On an eight-rotor drone, this piece joins one arm to two level branches at right angles, each carrying a rotor that lifts 41 N at 358.5 mm from the joint's centre. The arm lies on the bisector behind and ends in a socket of 22.2 × 34.2 mm (34.2 upright, corner radius 6.1), 25 deep, with its floor 35.5 from the centre; each branch is an aluminium box tube of 22 × 34 outside and 20 × 32 inside, with inner corners of radius 5, that starts 16 from the centre. A 3 mm pin hole runs upright through the middle of the socket, 23 from the centre, and another from side to side through each tube, 28.5 from the centre and 8 below the tube's middle. Two 3 mm power leads and a 1.6 mm signal lead must pass from the arm into each branch, entering in two lanes 3.1 mm either side of the middle and reaching no lower than 5.5 mm below it, and 200 pieces are needed a year for outdoor use.

The joint must turn two bending moments into one arm and stay hollow for six leads. I mill it from 6061-T6, the same family of metal as the tubes, so that glued joints don't set up a corrosion couple.

Each branch gets a 19.8 × 31.8 spigot, 25 long, which leaves 0.1 mm for glue. Its 1.2 mm wall has a section modulus of about 0.98 cm³; 41 N × 342 mm = 14 N m gives 14 MPa. The stem keeps the full 22 × 34 outline and fills the arm's socket.

Three 17.4 × 29.4 channels meet in the middle. Their 5 mm corners admit a 10 mm cutter, which reaches 41 mm deep from a spigot's end.

Holes for 3 mm pins back up the glue. Those in the spigots lie 8 below the middle, under the leads, and the stem's stands upright between the two lanes. The outer bends have 10 mm radii, and 0.5 mm chamfers lead the spigots in.

The part in CadQuery (millimetres):

```python
"""Fork node."""

import math
import cadquery as cq

MOTOR_CIRCLE = 1325
ARM_W = 22
ARM_H = 34
ARM_R = 6
FORK_WALL, NODE_WALL, NODE_ROUND, SHOULDER = 1, 1.2, 5, 16
PIN_D = 3
NODE = MOTOR_CIRCLE / 2 * (math.cos(math.pi / 8) - math.sin(math.pi / 8))  # where a fork's branches meet
BOND = 0.1
LEAD_IN = 0.5
FOLD_R = 313
FITTING_L = 35
SOCKET_DEPTH = 25
FITTING_PIN, BRANCH_PIN = FITTING_L - SOCKET_DEPTH / 2, (SHOULDER + SOCKET_DEPTH / 2, -8)


def block(plane, w, h, r, length, start=0):
    outline = cq.Sketch().rect(w, h).vertices().fillet(r)
    return cq.Workplane(plane).workplane(offset=start).placeSketch(outline).extrude(length)


STEM, NODE_TIP = NODE - FOLD_R - FITTING_L + SOCKET_DEPTH, SHOULDER + SOCKET_DEPTH
STEM_PIN = (FOLD_R + FITTING_PIN - NODE) / math.sqrt(2)
SPIGOT_W, SPIGOT_H = ARM_W - 2 * (FORK_WALL + BOND), ARM_H - 2 * (FORK_WALL + BOND)


def make_fork_node():
    """The branches lie along x and y. Its stem is bonded and pinned in the arm's socket, and a branch tube on each of its spigots."""
    h = ARM_W / 2
    side, end = h * math.sqrt(2), -STEM / math.sqrt(2)
    branches = [cq.Plane((0, 0, 0), (-y, x, 0), (x, y, 0)) for x, y in ((1, 0), (0, 1))]
    stem = cq.Plane((0, 0, 0), (1, -1, 0), (-1, -1, 0))

    node = (
        cq.Workplane("XY")
        .workplane(offset=-ARM_H / 2)
        .polyline([(SHOULDER, -h), (SHOULDER, h), (h, h), (h, SHOULDER), (-h, SHOULDER), (-h, side - h),
                   (end - side / 2, end + side / 2), (end + side / 2, end - side / 2), (side - h, -h)])
        .close()
        .extrude(ARM_H)
    )
    for x, y, r in ((h, h, 4), (-h, side - h, 10), (side - h, -h, 10)):
        node = node.edges("|Z").edges(cq.selectors.NearestToPointSelector((x, y, 0))).fillet(r)
    node = node.faces("|Z").edges().filter(lambda e: abs(e.Length() - ARM_W) > 0.1).fillet(ARM_R)

    for plane, tip in zip(branches, (">X", ">Y")):
        spigot = block(plane, SPIGOT_W, SPIGOT_H, ARM_R - FORK_WALL - BOND, SOCKET_DEPTH, start=SHOULDER)
        node = node.union(spigot.faces(tip).edges().chamfer(LEAD_IN))
    for plane, length in [(p, NODE_TIP) for p in branches] + [(stem, STEM)]:
        node = node.cut(block(plane, SPIGOT_W - 2 * NODE_WALL, SPIGOT_H - 2 * NODE_WALL, NODE_ROUND, length))

    for plane, at, depth in (("XZ", BRANCH_PIN, ARM_W), ("YZ", BRANCH_PIN, ARM_W), ("XY", (STEM_PIN, STEM_PIN), ARM_H)):
        node = node.cut(cq.Workplane(plane).moveTo(*at).circle(PIN_D / 2).extrude(depth / 2, both=True))
    return node


result = make_fork_node()
```
